Obstacle sensors look out through the 8 mm end plate of a pallet shuttle. Each needs a bracket behind the plate. Origin: the plate's inner face, at the middle of the sensor's underside.

- Sensor: 33 x 33 x 10 mm, 20 g, lying flat. Its front reaches 15 mm forward through a window 35 wide and 12 high, whose middle is 5 mm above the origin.
- It has two 3.2 mm holes from top to bottom, 25.4 mm apart across, 12 mm behind the plate.
- The sensor must be adjustable in height within its window.
- The plate may be tapped, and is reached from inside.
- Another sensor's hexagon, 22 mm across flats, sits on the same face. Its axis is 37.5 mm below the origin and 17 mm to one side.
- Vibration from rail joints; indoors, dusty.
- 1,800 a year.

A shelf and a foot are all it takes: one laser-cut strip with one bend. Galvanised sheet needs no coating afterwards, apart from cut edges that stay bare, which is fine indoors.

The strip is 33 mm wide, like the sensor. It is 3 mm thick, so an M3 thread gets six turns and needs no nut under the shelf. The two threads lie 12 mm from the plate and 25.4 apart, and the shelf ends at 20 mm, just past the sensor's back.

The foot hangs down 23 mm. However the hexagon below is turned, its corner reaches no higher than 37.5 - 12.7 = 24.8 mm under the shelf. A foot of 24.5 mm would miss it by only 0.3 mm in the middle position and, set 1 mm lower, run up to 0.7 mm into a corner that stands near the top. That can't be avoided by turning the hexagon, which stops where its sensor's thread tightens in the plate. At its lowest the 23 mm foot clears any corner by 24.8 - 24 = 0.8 mm, and 2.25 mm of steel stays under the slots.

Two upright slots for M4 screws, 18 mm apart and 17.5 below the shelf's top, let the bracket move 1 mm up or down. That is all the window allows a 10 mm sensor.

The model, in build123d:

```python
"""Photocell bracket."""

import math
from typing import NamedTuple
from build123d import *

SIDES = (1, -1)
FROM_BASE = (Align.CENTER, Align.CENTER, Align.MIN)
DOWN = (0, 0, -1)
PITCH = {3: 0.5, 4: 0.7, 5: 0.8, 6: 1.0, 8: 1.25, 10: 1.5}
TAP_DRILL = {3: 2.5, 4: 3.3, 5: 4.2, 6: 5.0, 8: 6.8, 10: 8.5}
CLEARANCE = {3: 3.4, 4: 4.5, 5: 5.5, 6: 6.6, 8: 9.0, 10: 11.0}
EYE_SCREWS = 25.4
EYE_SCREW_AT = 12
EYE_BRACKET_DROP = 17.5
EYE_BRACKET_SCREWS = 18


class Fold(NamedTuple):
    """A bent section in the XZ plane: corners of its middle line, thickness, inside radii."""
    line: list
    t: float
    radii: tuple


EYE_FOLD = Fold([(1.5, -23), (1.5, -1.5), (20, -1.5)], 3, (3,))  # set 1 mm lower, the foot still clears the hexagon below


class Holes(NamedTuple):
    """Like holes, drilled at points along one direction. thread: its major diameter; sink: the countersink's diameter."""
    points: list
    along: tuple
    d: float
    depth: float
    thread: float = 0
    thread_depth: float = 0
    sink: float = 0
    pitch: float = 0
    reamed: bool = False
    stopped: bool = False

    @property
    def blind(self):
        return self.stopped or 0 < self.thread_depth < self.depth


def tapped(m, points, along, through=0, blind=0):
    return Holes(points, along, TAP_DRILL[m], through or blind + 3 * PITCH[m], m, through or blind)


def grid(centre, across, along, z):
    """The corners of a rectangle at height z; a pair, if one of its sides is 0."""
    return [(centre[0] + u, centre[1] + v, z) for u in sorted({-across / 2, across / 2}) for v in sorted({-along / 2, along / 2})]


def facing(at, way):
    return Location(Plane(origin=at, z_dir=way))


def drill(*groups):
    """Cuts holes into the piece that is being built. Threads are plain, at the major diameter."""
    for holes in groups:
        with Locations(*[facing(p, holes.along) for p in holes.points]):
            Cylinder(holes.d / 2, holes.depth, align=FROM_BASE, mode=Mode.SUBTRACT)
            if holes.thread:
                Cylinder(holes.thread / 2, holes.thread_depth, align=FROM_BASE, mode=Mode.SUBTRACT)
            if holes.sink:
                Cone(holes.sink / 2, 0, holes.sink / 2, align=FROM_BASE, mode=Mode.SUBTRACT)
            if holes.blind:
                with Locations((0, 0, holes.depth)):
                    Cone(holes.d / 2, 0, 0.3 * holes.d, align=FROM_BASE, mode=Mode.SUBTRACT)


def bent(fold, length):
    """A strip of that length along Y, bent to the section."""
    corners = [Vector(x, -length / 2, z) for x, z in fold.line]
    ways = [(b - a).normalized() for a, b in zip(corners, corners[1:])]
    edges, ends = [], []
    for side in SIDES:
        skins = [way.cross(Vector(0, side * fold.t / 2, 0)) for way in ways]
        first = at = corners[0] + skins[0]
        for k, radius in enumerate(fold.radii):
            setback = (radius + fold.t / 2) * math.tan(math.radians(ways[k].get_angle(ways[k + 1])) / 2)
            start, end = corners[k + 1] - ways[k] * setback + skins[k], corners[k + 1] + ways[k + 1] * setback + skins[k + 1]
            edges += [Edge.make_line(at, start), Edge.make_tangent_arc(start, ways[k], end)]
            at = end
        edges.append(Edge.make_line(at, corners[-1] + skins[-1]))
        ends.append((first, corners[-1] + skins[-1]))
    edges += [Edge.make_line(a, b) for a, b in zip(*ends)]
    return Solid.extrude(Face(Wire.combine(edges)[0]), (0, length, 0))


EYE_BRACKET_HOLES = [tapped(3, grid((EYE_SCREW_AT, 0), 0, EYE_SCREWS, 0), DOWN, through=EYE_FOLD.t)]
BRACKET_W = 33

with BuildPart() as bracket:
    add(bent(EYE_FOLD, BRACKET_W))
    with BuildSketch(Plane.YZ):
        with Locations(*[(s * EYE_BRACKET_SCREWS / 2, -EYE_BRACKET_DROP) for s in SIDES]):
            SlotCenterToCenter(2, CLEARANCE[4], rotation=90)
    extrude(amount=EYE_FOLD.t, mode=Mode.SUBTRACT)
    drill(*EYE_BRACKET_HOLES)

result = bracket.part
```
